Clean gas leaves a van's particulate filter through this pipe, and the exhaust behind clamps onto it. Distances are from its outlet end, measured forward.

- The clamp fits a pipe 60 mm outside and needs the first 40 mm free.
- A cone's collar, 60.4 mm inside, starts at 78 mm; the pipe ends within the cone at 88 mm. That joint is gas-tight.
- Between clamp and collar, on the left seen along the flow, stands one sensor boss: 12 mm across, with an 8.7 mm spigot. It needs working room all round.
- Clear bore of at least 50 mm.
- The next pipe may push the end up or down with 490 N. Pressure is 0.6 bar.
- The gas is hot, and road water and salt reach the outside.
- Yearly need: 3,000.

Nothing here calls for a formed shape, so it stays a straight piece of stock tube: 60 x 1.5 mm in 430Ti stainless, sawn square to 88 mm. The bore is 57 mm.

With 490 N at the outlet end, the collar's edge sees 490 x 78 = 38 N m. Over 3,930 mm³ that is 10 MPa, so a thicker wall would only add mass.

The one free choice is where the sensor port goes. I put it 60 mm from the outlet end. The boss then leaves 54 mm free for the clamp and stands 12 mm clear of the collar, which gives the torch room at both welds. The port is 9 mm, an easy fit for the spigot, and is drilled in a jig. It lies at the side, where up-and-down bending stresses the pipe least.

The model, in CadQuery:

```python
"""Outlet pipe. The end inside the cone is at z = 0 and the outlet end at z = 88; z runs with the gas, and y points down."""

from math import cos, radians, sin
import cadquery as cq

WALL = 1.5
LENGTH = 624                                    # the whole filter, from its inlet to this pipe's outlet end
PIPE_D = 60                                     # the outlet takes a 60 mm exhaust pipe clamp
SHELL_Y = 144
SHELL_L = 336
NECK_L = 10
OUTLET_CONE = (74, 42, 6)
SKIRT_LAP = 8
PORT_D = 9
REAR_BOSS_AT, REAR_BOSS_ANGLE = 28, -90         # from the end inside the cone; on the left seen along the flow
OUTLET_CONE_Y = SHELL_Y + SHELL_L - SKIRT_LAP + OUTLET_CONE[0]
OUTLET_Y = OUTLET_CONE_Y - NECK_L
OUTLET_L = LENGTH - OUTLET_Y


def tube(d, bore, length):
    return cq.Workplane("XY").circle(d / 2).circle(bore / 2).extrude(length)


def port(at, angle):
    """On a pipe's skin, looking outward, at this angle from straight down."""
    way = cq.Vector(sin(radians(angle)), cos(radians(angle)), 0)
    return cq.Plane(origin=way * (PIPE_D / 2) + cq.Vector(0, 0, at), xDir=(0, 0, 1), normal=way)


OUTLET_PORT = port(REAR_BOSS_AT, REAR_BOSS_ANGLE)

pipe = tube(PIPE_D, PIPE_D - 2 * WALL, OUTLET_L).cut(
    cq.Workplane(OUTLET_PORT).circle(PORT_D / 2).extrude(-2 * WALL)
)

result = pipe
```
